- Two of these stand on top of a robot's inner link and stop the forearm at either end of its swing if control is lost.
- Each sits in a blind bore, 14 mm across and 30 mm deep, in an aluminium casting. The bore's axis is 60 mm from the elbow axis. Datum: the link's top face.
- What hits it: the 16 mm head of an M10 screw under the forearm, inside a polyurethane ring. The head's lower end is 2 mm above the datum, and the forearm's underside 12 mm above it.
- Worst case: 110 J, to be absorbed in about 3 mm of travel. That is some 35 kN sideways.
- It may be spoilt by such a blow, but must not break off, and must then be replaceable from above.
- Dry room. 1,200 a year.

The post has to bend without snapping, so it is a plain pin turned from quenched and tempered 42CrMo4 and zinc plated.

It stands 8 mm out of the link. That overlaps the screw's head by 6 mm and leaves 4 mm under the forearm. The blow lands about 5 mm above the casting, where the section is 14 mm less a 6 mm thread: 35,000 × 5 / 260 = about 670 MPa in bending, besides shear. Further down it is more, since the softer casting takes up the load over some depth. At 250 MPa on the bore that is 35,000 / (14 × 250) = 10 mm, and the moment there is 35,000 × (5 + 10 / 2) = 350,000 N mm. On the 265 mm³ of a 14 mm pin with a 5 mm hole that would be 1,320 MPa, and this steel yields at 900 in bar up to 16 mm thick, so the post bends. It doesn't snap: yielded right through, it carries 900 × 436 = some 390,000 N mm. A hard blow will mark or bend it, which the brief allows.

The other 30 mm go to the floor of the bore, over twice the diameter, so that the casting holds the pin against tipping. In the worst case the bore's mouth gives all the same: it sees 35,000 × (6 × 5 + 4 × 30) / (14 × 30²) = about 417 MPa, and cast A356 bears about 300. So gauge the bore before a new post goes in; if its mouth has opened, the link as drawn is spent too, and the need for a replaceable post is missed. To meet it, such a bore must be opened out to 20 mm from above, and a bush of aluminium 6061-T6 pressed in and reamed to 14. That clears 3 mm all round, which is as far as the blow can push the post, and the casting round the bush then sees 35,000 × (6 × 5 + 4 × 30) / (20 × 30²) = about 292 MPa. The post is 0.04 mm over the bore and pressed in, with 1 mm chamfers to start it.

The bore is blind, so a 5 mm hole runs right through and lets the air out. Its top is tapped M6 for a puller, which draws a spent post once the forearm is off. The fit presses with about 100 MPa on 1,250 mm², so at a friction of 0.1 to 0.15 the pull is 13 to 19 kN, and an M6 screw of class 8.8 is good for only 12. Use one of class 12.9, good for 19, and warm the link round the post to 100 °C, which takes about a third off the pull.

The model, in CadQuery:

```python
"""J2 stop post."""

import cadquery as cq

PRESS = 0.04
POST_DEEP = 30
J2_POST_D = 14
J2_POST_H = 8
THREAD_D = 6
THREAD_PITCH = 1
THREAD_DEPTH = 10


d = J2_POST_D
high = J2_POST_H

pin = (
    cq.Workplane("XY", origin=(0, 0, -POST_DEEP))
    .circle((d + PRESS) / 2)
    .extrude(POST_DEEP + high)
    .edges("%CIRCLE")
    .chamfer(1)
    .faces(">Z")
    .workplane()
    .hole(THREAD_D - THREAD_PITCH)
    .faces(">Z")
    .workplane()
    .hole(THREAD_D, THREAD_DEPTH)
)

result = pin
```
